We need the piece that hangs a soldering head on a robot's upright 10 mm shaft. Measure from the soldering point, which lies on the shaft's axis; the shaft's end is 152 mm above it. The head hangs on a flat arc plate, 6 mm thick, centred on that point. Its rims have radii of 128 and 152 mm, and its front face is 17 mm behind the shaft's axis. It has pairs of M4 through threads at radii of 132 and 148 mm, 5.5 degrees apart. The setter moves the plate along its arc and fixes it at another pair; the point may then stray 0.5 mm from the axis. Below 150 mm, stay at least 9 mm behind the axis, because a plug passes there. The head's bracket swings with the plate, below its inner rim, and reaches a radius of 126.2 mm; stay clear of that too. A hand can bend the clamp with 6.5 N m. It must hold 1.5 N m of twist, and may slip above that. Make 400 a year.

The clamp must grip a shaft and also guide an arc. I mill it from aluminium 6061-T6 and anodise it. An arm 9.5 mm high has a reamed 10 mm bore and a 1.2 mm slit that runs 2.5 mm past the bore, so the sides can close. One M4 screw draws them together. At 2 kN and a friction of 0.15 it holds 3 N m; a harder twist slips round the shaft.

A foot 6 mm thick hangs down in front of the plate, 11 mm behind the axis and so clear of the plug. It ends at 126.5 mm, 0.3 mm above the bracket's path. Two counterbored M4 holes take the screws. They have clearance, so they can't locate the plate. Two curved lips do that: they reach 2.5 mm over its rims with 0.04 mm of play, which holds the point within 0.3 mm. Beside the upper counterbore the foot bears about 6.5 N m / 93 mm³ = 70 MPa.

The model, in OpenSCAD:

```openscad
/*
Shaft clamp.

The origin lies on the shaft's axis, 152 mm above the soldering point; z runs up and y backward.
CLAMP_Z, FOOT_Z and LIP_TOP are heights above the soldering point.
*/

$fn = 96;

BREAK = 0.3;  // broken edges and small lead-ins
LEAD = 0.5;  // lead-ins of the larger bores and threads
CLEAR_4 = 4.5;
COUNTERBORE_4 = 7.5;
ARC_R = 140;
ARC_W = 24;
ARC_Y = 17;
ROWS = [ARC_R - 8, ARC_R + 8];
SHAFT_D = 10;  // H7, for the robot's rotary shaft
CLAMP_W = 23;
CLAMP_H = 9.5;
CLAMP_Z = 152;
CLAMP_NOSE = 13;
FOOT_T = 6;
FOOT_Z = 126.5;
FOOT_SINK = 3.5;
FOOT_HOLE = 4.3;
// two lips behind the foot take the plate's rims, and keep the point on the shaft's axis
TRACK_W = ARC_W + 0.04;
TRACK_DEPTH = 2.5;
LIP_TOP = 154.5;
CLAMP_SLIT = 1.2;
CLAMP_SLIT_END = 7.5;
PINCH_Y = -8.3;
PINCH_SINK = 4.5;

foot_y = ARC_Y - FOOT_T;
eps = 0.01;

// A flat-ended hole down from z = 0, with a lead-in.
module bore(d, depth, lead = BREAK) {
    rotate_extrude()
        polygon([
            [0, eps], [d / 2 + lead, eps], [d / 2 + lead, 0],
            [d / 2, -lead], [d / 2, -depth - eps], [0, -depth - eps]
        ]);
}

module body() {
    // clamp, with the edges of its nose broken
    hull() {
        translate([-CLAMP_W / 2, -CLAMP_NOSE + BREAK, 0])
            cube([CLAMP_W, CLAMP_NOSE - BREAK + ARC_Y, CLAMP_H]);
        translate([-CLAMP_W / 2 + BREAK, -CLAMP_NOSE, BREAK])
            cube([CLAMP_W - 2 * BREAK, CLAMP_NOSE, CLAMP_H - 2 * BREAK]);
    }
    // foot
    translate([-CLAMP_W / 2, foot_y, FOOT_Z - CLAMP_Z])
        cube([CLAMP_W, FOOT_T, CLAMP_Z - FOOT_Z + CLAMP_H]);
}

module lips() {
    translate([0, ARC_Y + TRACK_DEPTH, 0])
        rotate([90, 0, 0])
            linear_extrude(TRACK_DEPTH + eps)
                intersection() {
                    translate([0, -CLAMP_Z]) {
                        difference() {
                            circle(ARC_R + ARC_W, $fn = 720);
                            circle(ARC_R + TRACK_W / 2, $fn = 720);
                        }
                        circle(ARC_R - TRACK_W / 2, $fn = 720);
                    }
                    translate([-CLAMP_W / 2, FOOT_Z - CLAMP_Z])
                        square([CLAMP_W, LIP_TOP - FOOT_Z]);
                }
}

// Counterbore and clearance up to the slit, thread beyond it.
module pinch_hole() {
    translate([-CLAMP_W / 2, PINCH_Y, CLAMP_H / 2])
        rotate([0, 90, 0]) {
            translate([0, 0, -eps])
                cylinder(d = COUNTERBORE_4, h = PINCH_SINK + eps);
            translate([0, 0, -eps])
                cylinder(d = CLEAR_4, h = CLAMP_W / 2 + eps);
            translate([0, 0, -eps])
                cylinder(d = 4, h = CLAMP_W + 2 * eps);
        }
}

module foot_hole() {
    rotate([-90, 0, 0])
        translate([0, 0, -eps]) {
            cylinder(d = COUNTERBORE_4, h = FOOT_SINK + eps);
            cylinder(d = FOOT_HOLE, h = FOOT_T + 2 * eps);
        }
}

difference() {
    union() {
        body();
        lips();
    }
    translate([0, 0, CLAMP_H])
        bore(SHAFT_D, CLAMP_H, LEAD);
    translate([-CLAMP_SLIT / 2, -CLAMP_NOSE - eps, -eps])
        cube([CLAMP_SLIT, CLAMP_NOSE + CLAMP_SLIT_END + eps, CLAMP_H + 2 * eps]);
    pinch_hole();
    for (r = ROWS)
        translate([0, foot_y, r - CLAMP_Z])
            foot_hole();
}
```
